The flexible, watertight skin over a robot fish's tail joint. Datum: long axis crossing stalk axis; x to the nose, z up, mm.

- Front: fits over a fixed oval ring, 8.1 wide and 10.5 high, from x −6.6 to −9.5. Clear resin is later cast over the joint to x −8, 10.4 wide outside.
- Rear: holds an end piece, 3.1 × 5.85 at x −20.4, tapering to 1.5 × 3.2 at x −23.3. It is pushed in from the mouth.
- Film fin, 0.05 thick, upright on the centre line, starting at x −24, z −3 to 3.6.
- Motor case inside: its end, 4.6 wide, stands at x −16.4 and does not turn. Its rim is rounded to 0.6, polished and coated with dry PTFE lacquer.
- The tail pivots at x −11.2, 23° each way in use and 25° at the stops.
- The drive gives 2 mN·m; the skin may use half.
- Fresh water, 0.3 m deep, 26 °C.
- 10 a year.

Half of 2 mN·m for stretching a closed skin calls for a very soft rubber. I mould it in high-tear silicone of Shore 5 A with a 0.5 mm wall, and estimate 0.6 mN·m at full beat, to be tested.

Beside the motor the skin swells to 9.4 mm wide, because it swings while the case stands still. From about 15° either way the stretched wall still leans on the case's rounded end, with about 0.015 N at full beat; wear there is to be tested too. Behind the case it narrows to a 4.3 mm waist, then flattens towards the fin.

The mouth has a lip that hooks about 0.3 mm inwards over the ring's front. At the waist a rib, 0.4 mm high, has a ramp towards the mouth and a square face behind, so the end piece snaps in and stays while its adhesive cures. Such a soft rubber also stretches off the mould's core past both.

The fin lies in the mould's parting, and solid silicone closes round its front edge. Silicone does not bond to bare polyester film, so the front 2 mm of the fin are coated on both faces with silicone primer first.

The model, in CadQuery:

```python
"""Tail sleeve."""

import math
import cadquery as cq

LENGTH = 63
MOUTH_X = -6
JOINT_X = -6.6
NOSE_X = 29.4
SLEEVE_WALL = 0.5
SLEEVE_BOND, SLEEVE_LIP = 0.05, 0.35  # the line of neutral-curing silicone adhesive on ring and end piece, and the lip that hooks over the ring's front
WAIST_X = -20.4
CATCH_HEIGHT, CATCH_LAND = 0.4, 0.4  # a rib round the inside of the waist, which the end piece snaps in behind
SLEEVE_ROWS = [(MOUTH_X, 4.6, -6.1, 5.6, 3.2), (-9, 4.6, -5.75, 5.45, 3.2), (-12, 4.65, -5.15, 5.0, 3.4), (-14.5, 4.7, -4.65, 4.55, 3.6), (-16.5, 4.25, -4.2, 4.25, 3.2),
               (-18.5, 3.15, -3.6, 3.95, 2.6), (WAIST_X, 2.15, -3.15, 3.8, 2.3), (-22.3, 1.65, -3.4, 4.2, 2.4), (-24.3, 1.05, -4.5, 5.0, 2.8),
               (-26.2, 0.55, -5.6, 6.0, 3)]
SLEEVE_POCKET_ROWS = [(-22.2, 1.15, -2.3, 3.0, 2.4), (-23.3, 0.8, -1.3, 2.0, 2.2)]  # the pocket behind the waist
SLEEVE_END_X, SLEEVE_END_Z, SLEEVE_END_R = -25.9, 0.4, 9
FILM = 0.05
TAIL_FIN_EDGE = [(-24.8, 5.1), (-28.7, 7.1), (-32.4, 7.7), (NOSE_X - LENGTH, 7.2), (-33.2, 5.7), (-32.1, 3.8), (-30.2, 0.9), (-29.8, -0.7),
                 (-30.5, -3.5), (-30.5, -6.4), (-29.4, -7.7), (-27.6, -7.0), (-24.6, -4.6)]
TAIL_FIN_TONGUE = [(-24, -3), (-24, 3.6)]  # in the sleeve's end
ACROSS = (-10, 10)


def section(x, half, belly, back, fullness):
    """The oval across the fish at x."""
    mid, high = (back + belly) / 2, (back - belly) / 2
    edges = []
    for way in (1, -1):
        turns = [(math.cos(k * math.pi / 12), math.sin(k * math.pi / 12)) for k in range(13)]
        swell = [(abs(c) ** fullness + abs(s) ** fullness) ** (-1 / fullness) for c, s in turns]
        points = [cq.Vector(x, way * half * c * r, mid + way * high * s * r) for (c, s), r in zip(turns, swell)]
        ends = [cq.Vector(0, 0, k * way * high * math.pi / 12) for k in (1, -1)]
        edges.append(cq.Edge.makeSpline(points, tangents=ends, parameters=list(range(13)), scale=False))
    return cq.Wire.assembleEdges(edges)


def sections(rows, count):
    """Ovals at even steps, on curves that pass through the rows and never overshoot them."""
    steps = [math.hypot(b[0] - a[0], max(abs(v - u) for u, v in zip(a[1:4], b[1:4]))) for a, b in zip(rows, rows[1:])]
    rates = [[(v - u) / h for u, v in zip(a, b)] for a, b, h in zip(rows, rows[1:], steps)]
    slopes = [rates[0], *([2 * p * q / (p + q) if p * q > 0 else 0 for p, q in zip(a, b)] for a, b in zip(rates, rates[1:])), rates[-1]]
    ovals = []
    for i in range(count):
        s, k = i * sum(steps) / (count - 1), 0
        while k < len(steps) - 1 and s > steps[k]:
            s, k = s - steps[k], k + 1
        t, h = s / steps[k], steps[k]
        ovals.append(section(*((1 + 2 * t) * (1 - t) ** 2 * a + t * (1 - t) ** 2 * h * p + t * t * (3 - 2 * t) * b + t * t * (t - 1) * h * q
                               for a, b, p, q in zip(rows[k], rows[k + 1], slopes[k], slopes[k + 1]))))
    return ovals


def between(x, y, z):
    """A box from its limits along each axis."""
    x, y, z = sorted(x), sorted(y), sorted(z)
    return cq.Workplane(origin=(x[0], y[0], z[0])).box(x[1] - x[0], y[1] - y[0], z[1] - z[0], centered=False)


def sleeve_former():
    """The sleeve's outside, as a solid."""
    r = SLEEVE_END_R
    end = (
        cq.Workplane("XZ", origin=(SLEEVE_END_X + r, r, SLEEVE_END_Z))
        .moveTo(0, r)
        .threePointArc((-r, 0), (0, -r))
        .lineTo(2 * r, -r)
        .lineTo(2 * r, r)
        .close()
        .extrude(2 * r)
    )
    return cq.Workplane(obj=cq.Solid.makeLoft(sections(SLEEVE_ROWS, 24))).intersect(end)


def sleeve_room():
    """The sleeve's inside behind its lip."""
    rows = []
    for k, (x, half, belly, back, fullness) in enumerate(row for row in SLEEVE_ROWS if row[0] >= WAIST_X):
        a, b = SLEEVE_ROWS[max(k - 1, 0)], SLEEVE_ROWS[k + 1]
        side, under, over = (SLEEVE_WALL * math.hypot(1, (b[i] - a[i]) / (b[0] - a[0])) for i in (1, 2, 3))
        rows.append((x, half - side, belly + under, back - over, fullness))
    room = cq.Workplane(obj=cq.Solid.makeLoft(sections([*rows, *SLEEVE_POCKET_ROWS], 24)))
    return room.cut(between((JOINT_X + SLEEVE_BOND, MOUTH_X + 1), ACROSS, ACROSS))


def sleeve_core():
    """The sleeve's inside, less the catch: a rib with a square face to the end piece and a ramp to the mouth."""
    ahead, waist = [row for row in SLEEVE_ROWS if row[0] >= WAIST_X][-2:]
    _, half, belly, back, fullness = waist
    inset, face = SLEEVE_WALL + SLEEVE_BOND + CATCH_HEIGHT, WAIST_X + SLEEVE_BOND
    opening = [section(x, half - inset, belly + inset, back - inset, fullness) for x in (face, face + CATCH_LAND)]
    ramp = cq.Workplane(obj=cq.Solid.makeLoft([*opening, section(*ahead)], True))
    catch = between((face, ahead[0]), ACROSS, ACROSS).cut(ramp)
    return sleeve_room().cut(catch)


def sleeve_mouth():
    """The opening inside the lip, from the ring's front to 1 mm out of the sleeve."""
    _, half, belly, back, fullness = SLEEVE_ROWS[0]
    inset = SLEEVE_WALL + SLEEVE_LIP
    oval = section(JOINT_X, half - inset, belly + inset, back - inset, fullness)
    return cq.Workplane(obj=cq.Solid.extrudeLinear(oval, [], cq.Vector(MOUTH_X - JOINT_X + 1, 0, 0)))


def make_tail_fin():
    return (
        cq.Workplane("XZ", origin=(0, FILM / 2, 0))
        .spline(TAIL_FIN_EDGE)
        .polyline(TAIL_FIN_TONGUE, includeCurrent=True)
        .close()
        .extrude(FILM)
    )


result = sleeve_former().cut(sleeve_core()).cut(sleeve_mouth()).cut(make_tail_fin())
```
